Scale plate for a pressure gauge, 0 to 1 MPa in steps of 0.02, read from one metre indoors. Angles run anticlockwise from three o'clock: true zero is at 225 degrees and full scale 270 degrees clockwise from there. The pointer reaches 39.5 mm and rests on a pin at 222.5 degrees.

The plate is centred on a 5 mm threaded bush, between a 9 mm collar behind and an 8 mm nut in front. The pin is staked into the plate by a 2.1 mm shank, 32.5 mm from the centre at 224.8 degrees, and its tail keys the plate to the movement.

A white ring in front, 86.5 mm in bore, should hide the plate's edge. The wall around the plate is 96.4 mm across. The plate must not touch either, or the case would disturb the setting. 200,000 a year.

The scale has to stay true to the pointer's axis, so the centre hole is 5.1 mm, only 0.1 over the bush. The plate is blanked from 0.6 mm aluminium, light and stiff enough to be clamped at its middle. At 93 mm across it runs 3.2 mm under the ring all round and still clears the wall by 1.7 mm.

The marks end at 40.5 mm radius, just beyond the pointer's tip, where 0.02 MPa is 3.8 mm. They are coined as V grooves, 0.36 mm wide and 0.18 deep; after white painting the grooves are filled with black ink. Every 0.1 MPa has a longer mark. Every 0.2 MPa the inner end is thickened by five overlapping grooves, which hold the ink as one bar.

The zero mark and a short band stand at 222.5 degrees, where the pointer really rests. The pin's hole is 2.2 mm.

With marks but no figures and no unit, nobody could read a pressure from the plate. So 0, 0.2, 0.4, 0.6, 0.8 and 1 stand inside their marks, and MPa below the centre. All stand upright, 5 mm high for reading at one metre, and are centred 26 mm from the middle, where they clear the marks and the pin. Their strokes are 0.7 mm wide and as deep as the marks. They are coined and inked together with the marks, so the plate needs no separate printing.

The model, in build123d:

```python
"""Dial."""

from build123d import *

RIVET_GAP = 0.1
DIAL_D, DIAL_T = 93, 0.6
SCALE_R, ZERO_ANGLE, SWEEP, DIVISIONS, TICK_WIDTH, TICK_DEPTH = 40.5, 225, 270, 50, 0.36, 0.18
TICK_L, HALF_TICK_L, BOLD_L, BOLD_LINES, ZERO_BAND_L = 4.4, 6.4, 4.2, (-0.5, -0.25, 0, 0.25, 0.5), 5.5
REST_ANGLE = 222.5
FIGURE_R, FIGURE_H, FIGURE_LINE = 26, 5, 0.7
# Each character is one line through points on a grid four units high; the gap between characters is in the same units
FIGURE_GAP = 1.5
STROKES = {
    "0": [(0, 0), (2, 0), (2, 4), (0, 4), (0, 0)],
    "1": [(0, 3), (1, 4), (1, 0)],
    "2": [(0, 3), (0, 4), (2, 4), (2, 3), (0, 0), (2, 0)],
    "4": [(2, 1), (0, 1), (1.5, 4), (1.5, 0)],
    "6": [(2, 4), (0, 4), (0, 0), (2, 0), (2, 2), (0, 2)],
    "8": [(0, 2), (0, 4), (2, 4), (2, 0), (0, 0), (0, 2), (2, 2)],
    ".": [(0, 0), (0, 0.3)],
    "M": [(0, 0), (0, 4), (1.5, 1.5), (3, 4), (3, 0)],
    "P": [(0, 0), (0, 4), (2, 4), (2, 2), (0, 2)],
    "a": [(0, 3), (2, 3), (2, 0), (0, 0), (0, 1.5), (2, 1.5)],
}
REACH = 39.5
BLADE_ROOT = 3.2
BLADE_TIP = 0.6
PIN_R = 32.5
PIN_D = 1.5
PIN_SHANK = 2.1
BUSH_D = 5
ON_BASE = (Align.CENTER, Align.CENTER, Align.MIN)
PIN_SIDE = (BLADE_ROOT + (BLADE_TIP - BLADE_ROOT) * PIN_R / REACH + PIN_D) / 2
STOP = Vector(PIN_R, PIN_SIDE).rotate(Axis.Z, REST_ANGLE)


def rod(diameter, length, z=0, mode=Mode.ADD):
    """A round feature on the Z axis of the piece being built, from z upward."""
    with Locations((0, 0, z)):
        Cylinder(diameter / 2, length, align=ON_BASE, mode=mode)


def scale_grooves():
    """The scale's V grooves; in bold ticks and the zero band they overlap, and hold the ink as one bar."""
    inner = SCALE_R - TICK_L
    lines = [(Rot(Z=REST_ANGLE) * Pos(inner - TICK_WIDTH * 2 + side, ZERO_BAND_L / 2) * Rot(Z=90), ZERO_BAND_L) for side in BOLD_LINES]
    lines.append((Rot(Z=REST_ANGLE) * Pos(X=SCALE_R), TICK_L))
    for n in range(1, DIVISIONS + 1):
        turn = Rot(Z=ZERO_ANGLE - n * SWEEP / DIVISIONS)
        lines.append((turn * Pos(X=SCALE_R), {0: TICK_L + BOLD_L, 5: HALF_TICK_L}.get(n % 10, TICK_L)))
        if n % 10 == 0:
            lines += [(turn * Pos(inner, side), BOLD_L) for side in BOLD_LINES if side]
    with BuildPart() as grooves:
        for start, length in lines:
            with BuildSketch(Plane(start * Pos(Z=DIAL_T) * Plane.YZ.location)):
                Polygon((0, -TICK_DEPTH), (TICK_WIDTH / 2, 0), (-TICK_WIDTH / 2, 0), align=None)
            extrude(amount=-length)
    return grooves.part


def figure_grooves():
    """The scale's figures and unit: upright, flat-floored strokes that take the same ink as the marks."""
    unit = (FIGURE_H - FIGURE_LINE) / 4
    labels = [("MPa", -90), ("0", REST_ANGLE)]
    labels += [(f"{n / 5:g}", ZERO_ANGLE - n * SWEEP / 5) for n in range(1, 6)]
    with BuildPart() as grooves:
        with BuildSketch(Plane.XY.offset(DIAL_T)):
            for label, angle in labels:
                widths = [max(x for x, y in STROKES[character]) for character in label]
                size = Vector(sum(widths) + FIGURE_GAP * (len(label) - 1), 4) * unit
                corner = Vector(FIGURE_R, 0).rotate(Axis.Z, angle) - size * 0.5
                for character, width in zip(label, widths):
                    points = [corner + Vector(p) * unit for p in STROKES[character]]
                    for a, b in zip(points, points[1:]):
                        along = (b - a).normalized() * (FIGURE_LINE / 2)
                        across = along.rotate(Axis.Z, 90)
                        Polygon(a - along, a - across, b - across, b + along, b + across, a + across, align=None)
                    corner = corner + Vector(width + FIGURE_GAP, 0) * unit
        extrude(amount=-TICK_DEPTH)
    return grooves.part


with BuildPart() as dial:
    rod(DIAL_D, DIAL_T)
    Hole((BUSH_D + RIVET_GAP) / 2)
    with Locations(STOP):
        Hole((PIN_SHANK + RIVET_GAP) / 2)
    add(scale_grooves(), mode=Mode.SUBTRACT)
    add(figure_grooves(), mode=Mode.SUBTRACT)

result = dial.part
```
